Two taper roller bearings share a 25.01 mm shaft in a robot's wrist pivot, and something must set the distance between their inner rings. With the middle between them as datum, the outer rings' backs stand at 9 mm to each side, and the housing bore there is 42 mm. The inner rings' facing ends are 30 mm across, with the cages outside them. Depending on the pair, the gap between these ends is 18.00 to 18.64 mm, and closing it further preloads the bearings. A screw clamps the stack with up to 50 kN. The shaft is pushed in last, blind, and its chamfered tip can pick up a part lying 1 mm off the axis. 200 pivots are built a year.

No fixed length suits every bearing pair, so the spacer is turned 18.8 mm long and both faces are ground to suit the measured pair. The finished size shown is the shortest, 18.0 mm.

The body has a 25.06 mm bore and is 30 mm across, matching the inner rings' ends. After the 0.5 mm chamfers at the bore, each face keeps 173 mm², so 50 kN gives 289 MPa; the longest spacer keeps more of its turned chamfer and sees about 340. That calls for heat-treated steel, and 42CrMo4 grinds well too.

Before the shaft arrives, the spacer would drop to the bottom of the housing bore. A rib 41 mm across holds it within 0.5 mm of the axis, inside the 1 mm that the shaft's tip can pick up. The rib is 8 mm wide and leaves 5 mm at each side for the cages.

The part in build123d (millimetres):

```python
"""Cone spacer."""

import math
from build123d import *

LEAD = 0.5  # lead-in chamfers


def tan(angle):
    return math.tan(math.radians(angle))


def flipped(places):
    """Places as a face that looks left or down has them."""
    return [(u, -v) for u, v in places]


def outline(corners):
    """A sketch through corners (u, v); a third number rounds that corner."""
    with BuildSketch(mode=Mode.PRIVATE) as sketch:
        Polygon(*[c[:2] for c in corners], align=None)
        for u, v, *r in corners:
            if r:
                fillet(sketch.vertices().sort_by_distance((u, v, 0))[0], r[0])
    return sketch.sketch


def spin(profile, plane=Plane.XY, at=((0, 0),), mode=Mode.ADD):
    """Revolves corners (radius, height) about a plane's normal, at each place."""
    with BuildPart(mode=Mode.PRIVATE) as lump:
        revolve(outline(profile).moved(Plane.XZ.location), Axis.Z)
    add([lump.solid().moved(plane.location * Pos(u, v)) for u, v in at], mode=mode)


def drill(*patterns):
    for h in patterns:
        r, core, end = h.d / 2, h.drill_d / 2, h.drill_depth
        mouth = [(r, 2)] if not h.sunk else [(h.sunk[0] / 2 + 1, 1), (r, r - h.sunk[0] / 2)] if len(h.sunk) == 1 else [(h.sunk[0] / 2, 4), (h.sunk[0] / 2, -h.sunk[1]), (r, -h.sunk[1])]
        foot = [(r, -end), (0, -end)] if h.through else [(r, -h.depth)] * (core < r) + [(core, -h.depth)] * (core < r) + [(core, -end), (0, -end - core / tan(h.point / 2))]
        spin([(0, mouth[0][1]), *mouth, *foot], h.face, h.at, Mode.SUBTRACT)


def turned(profile, *patterns):
    """A piece that is revolved about z, then drilled."""
    with BuildPart() as piece:
        spin(profile)
        drill(*patterns)
    return piece.part


TAPER_BORE = 25
TAPER_SEAL = 30  # across the spacer's body, as across the inner rings' facing ends
TAPER_SHOULDER = 42  # bore between two outer rings
TIP_BEARINGS = 9  # the outer rings' backs, to each side
SPACER_BORE = TAPER_BORE + 0.06
CONE_SPACER_L = 2 * TIP_BEARINGS
CONE_SPACER_RIB = (TAPER_SHOULDER - 1, 8)  # holds it within 0.5 of the axis until the shaft's tip, which picks up 1, has passed


def cone_spacer_profile(length):
    """Its middle is z = 0."""
    (rib_d, wide), edge = CONE_SPACER_RIB, LEAD + (length - CONE_SPACER_L) / 2
    half = [(rib_d / 2, wide / 2 - LEAD), (rib_d / 2 - LEAD, wide / 2), (TAPER_SEAL / 2, wide / 2), (TAPER_SEAL / 2, length / 2), (SPACER_BORE / 2 + edge, length / 2), (SPACER_BORE / 2, length / 2 - edge)]
    return flipped(half[::-1]) + half


result = turned(cone_spacer_profile(CONE_SPACER_L))
```
